Two helium vessels are made from steel tube of 114.3 mm outside diameter and 2 mm wall, and this part closes each end of them. It meets the tube edge to edge, and in its middle it takes a turned steel boss with a spigot of 43.8 mm and a collar of 48 mm: a blind plug in three places and a pipe port in the fourth. The lower heads rest on the rim of a 70 mm hole in a sheet-metal foot. A head may reach 50 mm beyond the tube, pressure rises to 26.4 bar, and 1,200 are needed a year.

A flat end would bend under the pressure. To stay at 89 MPa it would have to be √(1.24 × 2.64 × 55² / 89) = 10.5 mm thick. A dished head carries most of the load as tension and does it with 2 mm, the same as the tube, so the edges match for welding.

The crown has a radius of 100 mm and the knuckle 18 mm, which keeps the head 40 mm high. The knuckle is loaded most, away from the opening: 2.64 × 98 × 1.37 / (2 × 2) = 89 MPa. A straight skirt of 12 mm keeps the weld out of it.

All four heads have the same 44 mm hole, so one part serves for plug and port alike. The rim of the foot's 70 mm hole meets the spherical crown, where the vessel centres itself.

DC01 is soft enough to spin, and at 1,200 a year one mandrel costs far less than a press tool. The outside is painted with the vessel.

The model, in FreeCAD:

```python
"""Vessel head. Torispherical, with its rim on z = 0."""

import math
import FreeCAD as App
import Part
from FreeCAD import Vector

VESSEL_R, VESSEL_WALL, CROWN_R, KNUCKLE_R, HEAD_H, HEAD_HOLE = 57.15, 2, 100, 18, 40, 44
KNUCKLE_ANGLE = math.degrees(math.acos((VESSEL_R - KNUCKLE_R) / (CROWN_R - KNUCKLE_R)))


def polar(r, angle):
    return Vector(r * math.cos(math.radians(angle)), 0, r * math.sin(math.radians(angle)))


def arc(centre, r, start, end):
    points = [centre + polar(r, a) for a in (start, (start + end) / 2, end)]
    return Part.Arc(*points).toShape()


def line(x0, z0, x1, z1):
    return Part.LineSegment(Vector(x0, 0, z0), Vector(x1, 0, z1)).toShape()


angle, centre = KNUCKLE_ANGLE, Vector(0, 0, HEAD_H - CROWN_R)
knuckle = centre + polar(CROWN_R - KNUCKLE_R, angle)
outer, inner = [
    [
        line(VESSEL_R - wall, 0, VESSEL_R - wall, knuckle.z),
        arc(knuckle, KNUCKLE_R - wall, 0, angle),
        arc(centre, CROWN_R - wall, angle, 90),
    ]
    for wall in (0, VESSEL_WALL)
]
rim = line(VESSEL_R, 0, VESSEL_R - VESSEL_WALL, 0)
top = line(0, HEAD_H, 0, HEAD_H - VESSEL_WALL)
profile = Part.Face(Part.Wire(outer + [top] + inner[::-1] + [rim]))

head = profile.revolve(Vector(0, 0, 0), Vector(0, 0, 1), 360)
head = head.cut(Part.makeCylinder(HEAD_HOLE / 2, HEAD_H + 1))

result = head
Part.show(result)
```
